This piece carries a servo motor on its machine and holds the shaft's front bearing. Stations run backward from the mounting face.

- Machine: 100 mm square flange, pilot 95 h7 and 3 mm high, four M8 screws on a 115 mm circle. Nothing else may stand proud of the face.
- Bearing: 62 mm outside, 16 mm wide, front face at 7.7. It puts 1,014 N radially and 421 N forward on its seat.
- Retainer behind the bearing, with a rim that reaches 2.5 mm forward round the outer ring: three M5 threads on a 71 mm circle, one of them at the top; its screws come from the front, each with a bonded seal under its head, 10 mm across and 1 mm thick.
- Oil seal: 45 mm outside, 7 mm wide, ahead of the bearing, on a 30 mm shaft. Only metal should show round the shaft.
- Frame: joint face at 17.5, bore 87 H7, four M4 threads at ±28.9, ±44.5, a 2.5 mm dowel that stands out 2 mm at 10.5, −47 (x to the right seen from behind, y up), and an O-ring of 1.5 mm cord in a recess round the frame's bore, 91.2 mm across and 1.15 mm deep.

It is washed down, IP65. We need 8,000 a year.

The outline is intricate and 8,000 a year pay for a die, so I cast it in A380 and turn only what must be true: faces, pilot, bores and spigot. The spigot is 86.99 mm, a close fit that centres the rotor.

The flange is 9 mm thick, with seats sunk 1 mm for the M8 heads. The bearing's bore runs from 7.7 to 20.9 and holds 13.2 of its 16 mm; the rest stands out, so that the retainer meets the ring and not the bracket. The 421 N goes into the shoulder at 7.7. The seal is pressed in from behind, against a lip 1.5 mm thick with a 31 mm hole.

The M4 heads lie in counterbores 6.5 mm deep, below the mounting face, and the M5 heads are sunk into the pilot, on their bonded seals, since these holes lead into the motor. Three pockets between bearing hub and spigot, and cores in the shoulders, keep the metal from lying in thick lumps; a bridge carries each retainer screw.

The model, in CadQuery:

```python
"""Front bracket."""

import math
import cadquery as cq

FLANGE, FLANGE_T, FLANGE_CORNERS, CORNER_R, FLANGE_EDGE = 100, 9, 135, 4, 0.6
PILOT_D, PILOT_H, PILOT_EDGE = 94.98, 3, 0.7  # 95 h7
MOUNT_PCD, MOUNT_HOLE = 115, 9
BOLT_SEAT_D, BOLT_SEAT = 16.8, 1  # sunk behind the flange, for an M8 cap screw with a small washer, ISO 7092
FRONT_L = 17.5
SHAFT_HOLE, LIP_T = 31, 1.5
FRONT_WALL, FRONT_HUB_D, FRONT_RIM_D, BRIDGE_D, BRIDGE_CORE = 4, 69, 84.6, 13, 9.6
SHOULDER_CORES = [[(47.2, 11), (44.3, 29.7), (36.8, 29.7)], [(25, 39.8), (25, 47.6), (10, 47.6)]]  # outside the O-ring
CORNER_CORE, CORNER_CORE_D, CORNER_CORE_L = (29.2, 38.5), 3.8, 11.4  # beside each case screw
HUB_CORE_R, HUB_CORE_W, HUB_CORE_ARC = 26.8, 4, 72  # three pockets between seal and bearing shoulder
RETAINER_PCD, RETAINER_SINK_D, RETAINER_SINK = 71, 12, 8.2
CASE_PCD, CASE_ANGLE, CASE_SINK_D, CASE_SINK, CASE_HOLE = 106, 33, 8.5, 6.5, 4.3
SIDE_H = 64
SIDE_CROWN = 49.9
SIDE_R = 140
FLAT_W, RECESS_R = 66, 8.5
FRONT_REGISTER = 87
SPIGOT_L = 3.4
FRAME_PLAY = 0.01  # H7/h6: the spigot helps to centre the rotor in the stator and to square the shaft to the flange
DOWEL_LOOSE = 2.6
DOWEL_OUT = 2
CASE_DOWEL = (10.5, -47)
LEAD_IN = 0.5
FRONT_BEARING, FRONT_BEARING_AT = (30, 62, 16), 7.7  # 6206
BORE_PLAY = 0.02
OIL_SEAL = (30, 45, 7)
STOCK, FACE_STOCK = 0.5, 0.25  # the mounting face keeps its dense skin
OUTER_DRAFT, INNER_DRAFT, DEEP_DRAFT = 1.5, 3, 2
FRONT_SPIGOT = FRONT_REGISTER - FRAME_PLAY
CLEARANCE = {3: 3.4, 4: 4.5, 5: 5.5}


def polar(radius, angle):
    return radius * math.cos(math.radians(angle)), radius * math.sin(math.radians(angle))


def four(x, y):
    return [(x, y), (-x, y), (-x, -y), (x, -y)]


def lean(depth, angle=INNER_DRAFT):
    return depth * math.tan(math.radians(angle))


MOUNT_HOLES = four(*polar(MOUNT_PCD / 2, 45))
CASE_HOLES = four(*polar(CASE_PCD / 2, 90 - CASE_ANGLE))
RETAINER_ANGLES = (90, 210, 330)
RETAINER_HOLES = [polar(RETAINER_PCD / 2, a) for a in RETAINER_ANGLES]


def rounded(outline, radius, corners):
    """The closed outline with these corners rounded, ready to extrude."""
    wire = outline.val()
    vertices = [min(wire.Vertices(), key=lambda v: math.dist(v.toTuple()[:2], corner)) for corner in corners]
    return cq.Workplane(obj=wire.fillet2D(radius, vertices)).toPending()


def bores(points, z, d, depth):
    """Plain holes, up from the height z."""
    return cq.Workplane(origin=(0, 0, z)).pushPoints(points).circle(d / 2).extrude(depth)


def core_pins(points, z, d, depth):
    """Cored holes with their draft, down from the height z."""
    return cq.Compound.makeCompound(
        [cq.Solid.makeCone(d / 2, d / 2 - lean(depth), depth, cq.Vector(x, y, z), cq.Vector(0, 0, -1)) for x, y in points]
    )


def crown(y):
    """How far the crowned side stands out at the height y."""
    return SIDE_CROWN - SIDE_R + math.sqrt(SIDE_R**2 - y**2)


def flange_outline(z):
    """A square with its corners turned off."""
    r, half = FLANGE_CORNERS / 2, FLANGE / 2
    end = math.sqrt(r**2 - half**2)
    outline = (
        cq.Workplane(origin=(0, 0, z))
        .moveTo(half, -end)
        .lineTo(half, end)
        .threePointArc(polar(r, 45), (end, half))
        .lineTo(-end, half)
        .threePointArc(polar(r, 135), (-half, end))
        .lineTo(-half, -end)
        .threePointArc(polar(r, 225), (-end, -half))
        .lineTo(end, -half)
        .threePointArc(polar(r, 315), (half, -end))
        .close()
    )
    return rounded(outline, CORNER_R, four(half, end) + four(end, half))


def case_outline(z):
    """The section that bracket and frame share: flat above and below, crowned sides, recessed corners."""
    x, y, flat, half = crown(SIDE_H / 2), SIDE_H / 2, FLAT_W / 2, FLANGE / 2
    outline = (
        cq.Workplane(origin=(0, 0, z))
        .moveTo(x, -y)
        .threePointArc((SIDE_CROWN, 0), (x, y))
        .lineTo(flat, y)
        .lineTo(flat, half)
        .lineTo(-flat, half)
        .lineTo(-flat, y)
        .lineTo(-x, y)
        .threePointArc((-SIDE_CROWN, 0), (-x, -y))
        .lineTo(-flat, -y)
        .lineTo(-flat, -half)
        .lineTo(flat, -half)
        .lineTo(flat, -y)
        .close()
    )
    return rounded(outline, RECESS_R, four(flat, y))


def pocket_outline(z):
    """The pocket from a bridge on +x to the next one, 120 degrees on."""
    rim, hub, half, end = FRONT_RIM_D / 2, FRONT_HUB_D / 2 - STOCK, BRIDGE_D / 2, RETAINER_PCD / 2 + STOCK
    tip_x = (rim**2 + end**2 - half**2) / (2 * end)
    dx, dy = polar(half, 45)
    near = [(math.sqrt(hub**2 - half**2), half), (end, half), (end + dx, dy), (tip_x, math.sqrt(rim**2 - tip_x**2))]
    far = [polar(math.hypot(x, y), 120 - math.degrees(math.atan2(y, x))) for x, y in near]
    outline = (
        cq.Workplane(origin=(0, 0, z))
        .moveTo(*near[0])
        .lineTo(*near[1])
        .threePointArc(near[2], near[3])
        .threePointArc(polar(rim, 60), far[3])
        .threePointArc(far[2], far[1])
        .lineTo(*far[0])
        .threePointArc(polar(hub, 60), near[0])
        .close()
    )
    return rounded(outline, 1.8, [near[0], near[3], far[3], far[0]])


def hub_core_outline(z):
    """A slot along an arc, centred on +x."""
    inner, outer, half = HUB_CORE_R - HUB_CORE_W / 2, HUB_CORE_R + HUB_CORE_W / 2, HUB_CORE_ARC / 2
    x, y = polar(HUB_CORE_R, half)
    dx, dy = polar(HUB_CORE_W / 2, half + 90)
    return (
        cq.Workplane(origin=(0, 0, z))
        .moveTo(*polar(inner, -half))
        .threePointArc((inner, 0), polar(inner, half))
        .threePointArc((x + dx, y + dy), polar(outer, half))
        .threePointArc((outer, 0), polar(outer, -half))
        .threePointArc((x + dx, -y - dy), polar(inner, -half))
        .close()
    )


BRIDGE_FLOOR = RETAINER_SINK - PILOT_H + 2.5
FRONT_HUB_END = FRONT_L + SPIGOT_L  # 0.3 short of the retainer, so that its lip clamps even the narrowest outer ring
FRONT_BORE = [((FRONT_BEARING[1] + BORE_PLAY) / 2 + LEAD_IN, FRONT_HUB_END), ((FRONT_BEARING[1] + BORE_PLAY) / 2, FRONT_HUB_END - LEAD_IN),
              ((FRONT_BEARING[1] + BORE_PLAY) / 2, FRONT_BEARING_AT), (OIL_SEAL[1] / 2 + LEAD_IN, FRONT_BEARING_AT), (OIL_SEAL[1] / 2, FRONT_BEARING_AT - 1.5),
              (OIL_SEAL[1] / 2, LIP_T - PILOT_H), (SHAFT_HOLE / 2, LIP_T - PILOT_H), (SHAFT_HOLE / 2, -PILOT_H)]

top, nose, parting = FRONT_HUB_END + STOCK, -PILOT_H - FACE_STOCK, -FACE_STOCK
floor, step = FRONT_WALL - PILOT_H, FRONT_BEARING_AT + STOCK

# flange, case section, pilot and hub, with their stock
bracket = flange_outline(parting).extrude(FLANGE_T + FACE_STOCK, taper=OUTER_DRAFT)
bracket = bracket.faces(">Z").edges().fillet(FLANGE_EDGE)
bracket = bracket.cut(core_pins(MOUNT_HOLES, FLANGE_T, BOLT_SEAT_D, BOLT_SEAT))
bracket = bracket.union(case_outline(parting).extrude(FRONT_L + FACE_STOCK + STOCK, taper=OUTER_DRAFT))
bracket = bracket.union(cq.Workplane(origin=(0, 0, nose)).circle(PILOT_D / 2 + FACE_STOCK).extrude(FLANGE_T))
bracket = bracket.union(cq.Workplane().circle(FRONT_REGISTER / 2 + STOCK).extrude(top))

# turned: bore, pilot, both joint faces and the spigot
pilot, spigot = PILOT_D / 2, FRONT_SPIGOT / 2
turned = (
    cq.Workplane("XZ")
    .polyline([*FRONT_BORE, (pilot - PILOT_EDGE, -PILOT_H), (pilot, PILOT_EDGE - PILOT_H), (pilot, 0), (FLANGE_CORNERS, 0),
               (FLANGE_CORNERS, FRONT_L), (spigot, FRONT_L), (spigot, FRONT_HUB_END - LEAD_IN), (spigot - LEAD_IN, FRONT_HUB_END)])
    .close()
    .revolve(360, (0, 0, 0), (0, 1, 0))
)
bracket = bracket.intersect(turned)

# three pockets, with a bridge at each retainer screw
pocket = pocket_outline(top).extrude(floor - top, taper=DEEP_DRAFT).faces("<Z").edges().fillet(1)
hub_core = hub_core_outline(step).extrude(floor - step, taper=DEEP_DRAFT)
for a in RETAINER_ANGLES:
    bracket = bracket.cut(pocket.rotate((0, 0, 0), (0, 0, 1), a))
    bracket = bracket.cut(hub_core.rotate((0, 0, 0), (0, 0, 1), a + 60))

# each bridge is hollow over its screw
bridge_cores = [polar((FRONT_RIM_D - BRIDGE_CORE) / 2 - 0.1, a) for a in RETAINER_ANGLES]
bracket = bracket.cut(core_pins(bridge_cores, top, BRIDGE_CORE, top - BRIDGE_FLOOR))

# the shoulders are cored
for corners, core_floor in zip(SHOULDER_CORES, (FRONT_WALL - 0.5, FLANGE_T - 1)):
    for sx, sy in four(1, 1):
        points = [(sx * x, sy * y) for x, y in corners]
        mouth = rounded(cq.Workplane(origin=(0, 0, FRONT_L + STOCK)).polyline(points).close(), 1.3, points)
        bracket = bracket.cut(mouth.extrude(core_floor - FRONT_L - STOCK, taper=DEEP_DRAFT))
bracket = bracket.cut(core_pins(four(*CORNER_CORE), FRONT_L + STOCK, CORNER_CORE_D, CORNER_CORE_L))

# screw and dowel holes
bracket = (
    bracket.cut(bores(MOUNT_HOLES, 0, MOUNT_HOLE, FLANGE_T))
    .cut(bores(CASE_HOLES, 0, CASE_SINK_D, CASE_SINK))
    .cut(bores(CASE_HOLES, 0, CASE_HOLE, FRONT_L))
    .cut(bores(RETAINER_HOLES, -PILOT_H, RETAINER_SINK_D, RETAINER_SINK))
    .cut(bores(RETAINER_HOLES, -PILOT_H, CLEARANCE[5], PILOT_H + FRONT_HUB_END))
    .copyWorkplane(cq.Workplane(origin=(*CASE_DOWEL, FRONT_L)))
    .cskHole(DOWEL_LOOSE, DOWEL_LOOSE + 2 * LEAD_IN, 90, DOWEL_OUT + 1)
)

result = bracket
```
